Job: insulate a refrigerated cream tub on a steel deck, against rooms of 32 °C and a warm motor bay below.

Datum: tub centre, deck top; x right, y back. The tub is 166 × 222 mm outside, from z 20 to its rim at 100. Pipe of 6 mm is fixed to it: round the walls at z 49 and 87, and under the floor at z 17. Pipe tails go down through grommets at (−86,40), (−86,67) and (−64,86). A 35 mm cold sleeve leaves forwards at x 53, z 68, and an 8 mm drain goes down at (−20,−38).

A 64 mm pump foot stands on the deck at (41,−67), with a pipe loop of 36 mm radius round it. From the foot an 8 mm leak pipe runs out at z 8, 40° forward of right, and turns down 56 mm from its centre, through an open 16 mm hole in the deck. A cable grommet sits at (17,−119). The cell is lowered over all this.

Room: x ±103, y −129 to 134. Yearly need: 1,500.

Loose panels would leave air gaps round the pipes, where moisture collects. So rigid polyurethane is foamed in a mould round the finished tub, pipes, sleeve and drain, and binds them into one cell.

The block is 205 × 254 mm and ends level with the tub's rim at 100 mm. That leaves 19.5 mm of foam at the sides, 16 mm at the ends and 20 mm below, less 6 mm where a pipe runs. Of the walls, the ends are thinnest, about 10 mm over the pipes. The block is widest at z 68, the sleeve's axis, and tapers 1° up and down from there, so that the mould parts on that line.

Below, a tapered 64 mm opening goes over the pump foot and widens to 79 mm round the pipe loop. Recesses clear the grommets, the leak pipe and the cable, so the block can be lowered flat onto the deck.

The leak pipe's recess is a weak spot. At 14 mm deep it leaves only 6 mm of foam under the tub, and it bares the taped pipe loop, whose underside is at z 13.6. Left open, it would let in air from the motor bay through the 16 mm deck hole, and the air's moisture would settle on the cold loop. So before the cell is lowered, soft sealing putty is packed round the leak pipe. It closes the gap of about 4 mm in the deck hole, level with the deck, and stands 15 mm high along the pipe, 1 mm more than the recess is deep. The cell then presses it against the loop, and the surplus squeezes out through the deck hole. Putty insulates less well than foam, but the recess is only 10 mm wide, so little cold is lost there. The model below is the foam block alone, without this putty.

The part in CadQuery (millimetres):

```python
"""Insulation. Foamed in place up to the tub's rim, to keep room air off tub and coil; the leak pipe's recess is packed with putty for that."""

import cadquery as cq

DEPTH = 270
FRONT = -DEPTH / 2
PANEL = 1
FOOT_L = 24
FOOT_H = FOOT_L + PANEL
DECK_H = 234
DRAFT = 1
HEAD_X = 53
TUB_W, TUB_L, TUB_H, TUB_R, TUB_FLOOR_R = 164, 220, 79, 15, 6  # inside
FOAM_W, FOAM_L, FOAM_FLOOR, TAPE = 205, 254, 20, 0.2
SLEEVE_D = 35
SLEEVE_TAIL = 3
DRAIN_D = 8
DRAIN_AT = (-20, -38)
DRAIN_END = FOOT_H - 4
PUMP_D = 64
FLANGE_H = 8
CASING_FLOOR = 13
CASING_H = 9
DISC_T = 3.5
COVER_H = 27
PORT_AT = (12, 4.5)
LEAK_ANGLE = -40
LEAK_Z = 8
LEAK_R = (20, 56)
PUMP_X, PUMP_Y = HEAD_X - PORT_AT[0], -67
DECK_Z = FOOT_H + DECK_H
TUB_Z = DECK_Z + FOAM_FLOOR + PANEL
FLANGE_Z = TUB_Z + FLANGE_H
CASING_Z = FLANGE_Z + CASING_FLOOR
COVER_Z = CASING_Z + CASING_H + DISC_T
TUBE_Z = COVER_Z + COVER_H / 2
SLEEVE_Y = -TUB_L / 2 - PANEL
LEAD_DOWN = (17, -119)
PIPE_D = 6
BRAZE_Z = FOOT_H + 162
GROMMET_WALL = 2
COIL_X, COIL_Y, COIL_R, HEEL_R = (size + PANEL + PIPE_D / 2 for size in (TUB_W / 2, TUB_L / 2, TUB_R, TUB_FLOOR_R))
PASS_X, PASS_Y, PASS_Z = 66, [-28 + 2 * COIL_R * k for k in range(4)], TUB_Z - PANEL - PIPE_D / 2
LIQUID_AT, RETURN_AT, SENSOR_AT = TAILS = [(-COIL_X, 40), (-64, PASS_Y[3]), (-COIL_X, PASS_Y[3] - COIL_R)]
LAP = [(-COIL_X, COIL_Y), (COIL_X, COIL_Y), (COIL_X, -COIL_Y), (HEAD_X - COIL_R, -COIL_Y)]
LOOP_R = (PUMP_D + PIPE_D) / 2 + 1
LOOP = [(PUMP_X + i * LOOP_R, PUMP_Y - LOOP_R) for i in (-1, 1)]
PASSES = [(-COIL_X, PASS_Y[0]), (PUMP_X - LOOP_R, PASS_Y[0]), *LOOP, (PUMP_X + LOOP_R, PASS_Y[1]),
          *[((-1) ** k * PASS_X, y) for k in (1, 2) for y in PASS_Y[k:k + 2]], RETURN_AT]
COIL_PATH = [(*LIQUID_AT, BRAZE_Z), *[(*p, TUBE_Z - COIL_R) for p in [LIQUID_AT, *LAP]],
             *[(*p, TUBE_Z + COIL_R) for p in [*LAP[::-1], PASSES[0]]], *[(*p, PASS_Z) for p in PASSES], (*RETURN_AT, BRAZE_Z)]
COIL_BENDS = [HEEL_R if corner == (*PASSES[0], PASS_Z) else LOOP_R if corner[:2] in LOOP else COIL_R for corner in COIL_PATH[1:-1]]
POCKET_PATH = [(*SENSOR_AT, DECK_Z - 16), (*SENSOR_AT, PASS_Z), (0, SENSOR_AT[1], PASS_Z)]


def rounded(width, length, r):
    return cq.Sketch().rect(width, length).vertices().fillet(r)


def bent(path, radii, d):
    """Rod round the square corners of a path that sets off upwards, with a list of radii."""
    points = [cq.Vector(*p) for p in path]
    edges = []
    here = points[0]
    for corner, after, r in zip(points[1:], points[2:], radii):
        way = (corner - here).normalized()
        start = corner - way * r
        if (start - here).Length > 1e-6:
            edges.append(cq.Edge.makeLine(here, start))
        here = corner + (after - corner).normalized() * r
        edges.append(cq.Edge.makeTangentArc(start, way, here))
    edges.append(cq.Edge.makeLine(here, points[-1]))
    spine = cq.Workplane(obj=cq.Wire.assembleEdges(edges))
    return cq.Workplane("XY", origin=path[0]).circle(d / 2).sweep(spine, transition="transformed")


def cell_form():
    """Tub, drain, the sleeve in its epoxy and the taped pipes, as they stand in the foaming mould; the deck is z = 0."""
    tub = (
        cq.Workplane("XY", origin=(0, 0, TUB_Z - PANEL))
        .rect(TUB_W + 2 * PANEL, TUB_L + 2 * PANEL)
        .extrude(TUB_H + PANEL)
        .edges("|Z").fillet(TUB_R + PANEL)
        .faces("<Z").edges().fillet(TUB_FLOOR_R + PANEL)
    )
    sleeve = (
        cq.Workplane("XZ", origin=(HEAD_X, SLEEVE_Y + SLEEVE_TAIL, TUBE_Z))
        .circle((2 * COIL_R + PIPE_D + 1) / 2)
        .extrude(SLEEVE_TAIL + PIPE_D + 2 * TAPE)
        .faces("<Y").workplane()
        .circle(SLEEVE_D / 2)
        .extrude(SLEEVE_Y - PIPE_D - 2 * TAPE - FRONT)
    )
    drain = cq.Workplane("XY", origin=(*DRAIN_AT, DRAIN_END)).circle(DRAIN_D / 2).extrude(TUB_Z - DRAIN_END)
    # Foil tape covers the coil's loop up to the pump spacer, a gap that foam wouldn't fill
    loop_z = PASS_Z - PIPE_D / 2 - 2 * TAPE
    loop = (
        cq.Workplane("XY", origin=(PUMP_X, PUMP_Y, loop_z))
        .circle((2 * LOOP_R + PIPE_D + 1) / 2)
        .extrude(TUB_Z + TUB_FLOOR_R - loop_z)
    )
    return (
        tub.union(sleeve)
        .union(drain)
        .union(loop)
        .union(bent(COIL_PATH, COIL_BENDS, PIPE_D + 2 * TAPE))
        .union(bent(POCKET_PATH, [COIL_R], PIPE_D + 2 * TAPE))
        .translate((0, 0, -DECK_Z))
    )


outline = cq.Workplane("XY", origin=(0, 0, TUBE_Z - DECK_Z)).placeSketch(rounded(FOAM_W, FOAM_L, 10))
foam = outline.extrude(TUB_Z + TUB_H - TUBE_Z, taper=DRAFT).union(outline.extrude(DECK_Z - TUBE_Z, taper=DRAFT))

pump_hole = (
    cq.Workplane("XY", origin=(PUMP_X, PUMP_Y, FOAM_FLOOR))
    .circle(PUMP_D / 2)
    .extrude(-FOAM_FLOOR, taper=-DRAFT)
)

# Recesses for the grommets, the leak pipe and the switch lead
grommets = (
    cq.Workplane("XY")
    .pushPoints(TAILS)
    .circle((PIPE_D + 2 * GROMMET_WALL + 4) / 2)
    .extrude(2, taper=DRAFT)
)
leak = (
    cq.Workplane("XY", origin=(PUMP_X, PUMP_Y, 0))
    .transformed(rotate=(0, 0, LEAK_ANGLE))
    .center(LEAK_R[1] - 12, 0)
    .placeSketch(rounded(PUMP_D / 2, DRAIN_D + 2, 2))
    .extrude(LEAK_Z + DRAIN_D / 2 + 2, taper=DRAFT)
)
lead = (
    cq.Workplane("XY", origin=(LEAD_DOWN[0], LEAD_DOWN[1] - 4, 0))
    .placeSketch(rounded(14, 20, 2))
    .extrude(14, taper=DRAFT)
)

result = foam.cut(pump_hole).cut(grommets).cut(leak).cut(lead).cut(cell_form())
```
